- Job: ties two legs of a cargo drone's parachute bridle to the frame's cross spar, and props the shelf under the parachute.
- Datum: the spar's axis. x runs along the aircraft, z up; the beam stands upright across the spar.
- Spar: round, 55 mm outside.
- Floor plate: top face at z = -32.5, 1.5 mm thick, with slots 10.4 mm long centred at x = ±34 to locate the beam.
- Shelf: underside at z = 32.5, resting on the beam, with an opening 16 mm wide in x at x = ±78 for each leg of the bridle.
- Bridle: 8 mm polyethylene braid, rising straight up at x = ±78. It must not be cut by an edge.
- Load: the canopy opens with 6.6 kN. At worst one beam takes it all, 3.3 kN upward on each leg.
- A roofed bay that can be damp, -10 to 40 °C.
- 240 a year.

The pull is upward at both ends and the spar holds the middle, so the beam is a flat cradle round the tube. All its features lie in one plane, which suits laser-cut 6 mm plate.

The weakest place is above and below the 55.2 mm spar hole, where 4.9 mm of height is left. The moment there is at most 3.3 kN x 78 mm = 257 N·m. Across the 60 mm between the two strips that is 4.3 kN on 29 mm², or 146 MPa, which 6061-T6 bears.

The ends can be shallower, so the underside slopes up from x = ±45 to ±96. The eyes are 14 mm, with 11.5 mm of metal above them. Both mouths are rounded to a 2 mm radius, because a countersink would leave corners for the braid to bend over. The two sides of the braid's loop also bear on the beam's top edges where they close above the beam, and square edges could cut it there. So both top edges are rounded to 2 mm as well, from x = ±70 to ±86, which is 4 mm past the braid on each side. That is just the width of the shelf's openings, so the shelf still rests on the full 6 mm. One corner-rounding cutter makes all these edges after the laser. There is also a 22 mm hole on each side.

Two 10 mm tabs drop into the floor's slots and end flush with its underside. They keep the beam upright and square while the adhesive on the spar sets.

CAD program (FreeCAD, mm):

```python
"""Bridle beam. Drawn flat: the program's x and y are the brief's x and z, and its z runs through the plate's thickness. It is bonded on the cross spar and stands in the deck; it carries the parachute's shelf, and takes two legs of its bridle."""

import FreeCAD as App
import Part
from FreeCAD import Vector

RING_H = 65
RING_TOP = RING_H / 2
SPAR_D = 55
BEAM_T = 6
BEAM_REACH = 96
BEAM_FOOT = 45
BEAM_TAB_X = 34
BEAM_TAB_W = 10
EYE_X = 78
EYE_Z = 14
EYE_D = 14
EDGE_R = 2  # wherever the bridle bears
BRIDLE_WAY = 16  # width of the shelf's openings
DECK_T = 1.5
DECK_Z = -RING_TOP - DECK_T
SIDES = (1, -1)


def outline(corners):
    """A face through corners (x, y)."""
    points = [Vector(x, y, 0) for x, y in corners]
    return Part.Face(Part.makePolygon(points + points[:1]))


def hole(x, y, d):
    """A cutter for a hole through the plate."""
    return Part.makeCylinder(d / 2, BEAM_T + 2, Vector(x, y, -1))


beam = outline([
    (BEAM_FOOT, -RING_TOP),
    (BEAM_REACH, -2),
    (BEAM_REACH, RING_TOP),
    (-BEAM_REACH, RING_TOP),
    (-BEAM_REACH, -2),
    (-BEAM_FOOT, -RING_TOP),
]).extrude(Vector(0, 0, BEAM_T))
for x, radius in ((BEAM_FOOT, 5), (BEAM_REACH, 10)):
    corners = [
        e for e in beam.Edges
        if abs(e.BoundBox.ZLength - BEAM_T) < 0.01 and abs(abs(e.CenterOfMass.x) - x) < 0.01
    ]
    beam = beam.makeFillet(radius, corners)

tabs = [
    Part.makeBox(BEAM_TAB_W, -RING_TOP - DECK_Z, BEAM_T, Vector(sx * BEAM_TAB_X - BEAM_TAB_W / 2, DECK_Z, 0))
    for sx in SIDES
]
beam = beam.multiFuse(tabs).removeSplitter()

beam = beam.cut(hole(0, 0, SPAR_D + 0.2))
for sx in SIDES:
    beam = beam.cut(hole(sx * 48, 2, 22))
    beam = beam.cut(hole(sx * EYE_X, EYE_Z, EYE_D))

eye_edges = [
    e for e in beam.Edges
    if isinstance(e.Curve, Part.Circle) and abs(e.Curve.Radius - EYE_D / 2) < 0.01
]
beam = beam.makeFillet(EDGE_R, eye_edges)

# Both top edges are rounded above the eye: a notch is filled again with a rounded section
low = RING_TOP - 2 * EDGE_R
for sx in SIDES:
    notch = Part.makeBox(BRIDLE_WAY, RING_TOP - low, BEAM_T, Vector(sx * EYE_X - BRIDLE_WAY / 2, low, 0))
    top_edges = [
        e for e in notch.Edges
        if abs(e.CenterOfMass.y - RING_TOP) < 0.01 and abs(e.BoundBox.XLength - BRIDLE_WAY) < 0.01
    ]
    beam = beam.cut(notch).fuse(notch.makeFillet(EDGE_R, top_edges)).removeSplitter()

result = beam
Part.show(result)
```
